Where a drone's leg meets its skid, two tubes must be joined at a right angle: the skid, 20 mm outside, runs through, and the leg, 25 mm outside, ends on it. The joint is made of two pieces, and both should come from one tool. You are designing that piece.

Take the crossing of the two axes as datum. The leg's end stands 14 mm from the skid's axis. Neither tube may be drilled. In a hard landing the foot takes 350 N upward. The leg leans 15° from vertical, across the skid, so about 90 N of that tries to part the joint's two halves. The skid must not turn or slide.

It sits in mud, pesticide and stubble. Foam sleeves on the skid start 58 mm from the datum on one side. Four joints per aircraft make 16,000 pieces a year.

Two shells clamped round both tubes need no holes in them. I mould the shell in glass-filled nylon, which shrugs off mud and spray, with 3.5 mm walls.

Each half stops 0.4 mm short of the middle plane, so the screws draw the shells onto the tubes before they touch each other. Where they grip, the bores are 0.04 mm under the tubes' size. The grip is 44 mm along the skid, and the leg's branch reaches 46 mm from the skid's axis, so 32 mm of leg stands in it. A shoulder inside takes the leg's push.

Four 3.5 mm tapping screws sit 18.5 mm either side of the leg's axis. On one side the shell has clearance holes of 3.8 mm, on the other 2.75 mm holes that the screws cut into. Turned over, the same shell meets itself correctly. The bosses and the barrels' ends are drafted, so it leaves a simple two-part mould.

The screws stand 16 and 40 mm from the skid's axis. In a leg bore of one diameter the shells would bear on the leg from 14 to 46 mm, and a leg 0.1 mm large could take the screws' whole pull and leave the skid free to turn and slide. So I make the leg's bore 0.4 mm wider in diameter from the shoulder out to 34 mm from the skid's axis, which leaves 3.3 mm of wall. The shells bear on the skid and on the last 12 mm of the branch, and the screws must press on both. They pull at 28 mm on average, so even a leg that bears only at 34 mm leaves the skid 6/34, or 18%, of their pull. Should the leg rock in its shorter grip, its end meets the bore after 0.18 mm.

The model, in FreeCAD:

```python
"""Skid tee half."""

import math

import FreeCAD as App
import Part
from FreeCAD import Vector

DRAFT = 1
LEAST_DRAFT = 0.6
SKID_D = 20
LEG_D = 25
TEE_WALL, TEE_GAP, TEE_GRIP, TEE_RUN, TEE_LENGTH, TEE_LUG, TEE_SCREW, TEE_STOP = 3.5, 0.4, 0.04, 44, 46, 4.5, 6, 4
TEE_RELIEF, TEE_LAND = 0.4, 12  # the branch's bore is wider up to its last stretch, so that the screws press on the through tube too
X = Vector(1, 0, 0)
Y = Vector(0, 1, 0)
Z = Vector(0, 0, 1)


def turned(profile, at=Vector(0, 0, 0), along=Z):
    """A profile of (radius, height), revolved."""
    points = [Vector(r, 0, h) for r, h in profile]
    solid = Part.Face(Part.makePolygon(points + points[:1])).revolve(Vector(0, 0, 0), Z, 360)
    solid.Placement = App.Placement(at, App.Rotation(Z, along))
    return solid


def rods(points, d, length, taper):
    """Round bosses or holes along z, d across at their start, at each of a list of points."""
    end = d / 2 - length * math.tan(math.radians(taper))
    return [Part.makeCone(d / 2, end, length, p, Z) for p in points]


def barrel(at, along, d, length, bore):
    """A boss for a tube, whose ends lean back from the bore so that it draws sideways."""
    return turned([(0, 0), (bore / 2 - 0.5, 0), (d / 2, 1.2), (d / 2, length - 1.2), (bore / 2 - 0.5, length), (0, length)], at, along)


def tee_layout(through, branch):
    """The two pairs of screws of a tee."""
    side = branch / 2 + TEE_SCREW
    return [[Vector(x, y, 0) for x in (through / 2 + TEE_SCREW, TEE_LENGTH - 6)] for y in (side, -side)]


def tee_bores(through, branch):
    stop = through / 2 + TEE_STOP
    r, land = (branch - TEE_GRIP) / 2, TEE_LENGTH - TEE_LAND
    wide = r + TEE_RELIEF / 2
    return [
        Part.makeCylinder((through - TEE_GRIP) / 2, 120, Y * -60, Y),
        turned([(0, 0), (8.5, 0), (r - 1.5, stop - 1), (r, stop), (wide, stop), (wide, land), (r, land), (r, 100), (0, 100)], along=X),
    ]


def tee_half(through, branch):
    """One of two shells round a tube along y and its branch. Two screws pass through it, and two cut their thread in it."""
    passing, cutting = tee_layout(through, branch)

    half = barrel(Y * (-TEE_RUN / 2), Y, through + 2 * TEE_WALL, TEE_RUN, through)
    leg = turned([(0, 0), (12, 0), (branch / 2 + TEE_WALL, 19), (branch / 2 + TEE_WALL, TEE_LENGTH - 1.2), (branch / 2 - 0.5, TEE_LENGTH), (0, TEE_LENGTH)], along=X)
    bosses = rods(passing, 9, TEE_LUG, DRAFT) + rods(cutting, 8.6, 12, DRAFT)
    for boss in [leg] + bosses:
        half = half.fuse(boss)

    holes = rods(passing, 3.8, TEE_LUG, -LEAST_DRAFT)
    holes += rods([at + Z * TEE_LUG for at in passing], 7.4, 12, -DRAFT)
    holes += rods(cutting, 2.75, 16, -LEAST_DRAFT)
    for hole in tee_bores(through, branch) + holes:
        half = half.cut(hole)

    top = Part.makeBox(120, 120, 60, Vector(-60, -60, TEE_GAP))
    return half.common(top).removeSplitter()


SKID_TEE = (SKID_D, LEG_D)

result = tee_half(*SKID_TEE)
Part.show(result)
```
